- Stiffens the mouth of a sliding sleeve on a lifting beam, and takes the knock when the sleeve is pushed home.
- Datum: the sleeve's axis.
- Sleeve: 110 mm square outside, made of bent 4 mm plate with 12 mm upper corners. The part is welded round it, flush with its end.
- On half of the sleeves it meets the lifter's head: the end of a base plate, 50 to 60 mm above the axis, and the sawn ends of two steel angles, one on each side. On the others the sleeve's own edge meets the next sleeve. Each angle has an upright leg 50 to 56 mm from the axis, and a ledge 6 mm thick that runs out to 110 mm, 44 to 50 mm above the axis.
- In a lift the beam presses on the mouth with up to 1.7 kN.
- 240 a year, zinc plated.

Without help, the sleeve's 4 mm edge would strike the 6 mm edge of each angle, and the bent plate could spread at its mouth. A flat ring of 6 mm S355, laser-cut and welded on, answers both.

It measures 156 x 128 mm. At the sides 22 mm of plate stands beyond the window, so it meets the angles' ledges, while the sleeve's own edge meets their upright legs. Above and below, 9 and 7 mm are enough to close the ring.

The window is 111.6 mm square, 1.6 mm over the sleeve, because bent plate is never exact. Its upper edge is level with the sleeve's top: the ring rests there while it is tacked, and all the play falls below. The window's upper corners have an 11 mm radius, to follow the bend.

The model, in OpenSCAD:

```openscad
// Collar.

$fn = 96;

eps = 0.01;

stock_gap = 0.8;  // a side, where a cut plate fits into or over rolled or bent stock
sleeve = 110;
sleeve_r = 12;
saddle_t = 6;
sleeve_window = sleeve + 2 * stock_gap;
collar_width = 156;
collar_height = 128;

// A rectangle with round corners.
module rounded(width, height, radius) {
    offset(r = radius)
        square([width - 2 * radius, height - 2 * radius], center = true);
}

// The plate is tacked as it rests on the sleeve's top, with the fitting play below.
module sleeve_window() {
    side = sleeve_window / 2;
    top = sleeve / 2;
    bottom_r = 1.5;
    top_r = sleeve_r - 1;

    hull()
        for (s = [-1, 1]) {
            translate([s * (side - bottom_r), top - sleeve_window + bottom_r])
                circle(r = bottom_r);
            translate([s * (side - top_r), top - top_r])
                circle(r = top_r);
        }
}

difference() {
    linear_extrude(height = saddle_t)
        rounded(collar_width, collar_height, 10);
    translate([0, 0, -eps])
        linear_extrude(height = saddle_t + 2 * eps)
            sleeve_window();
}
```
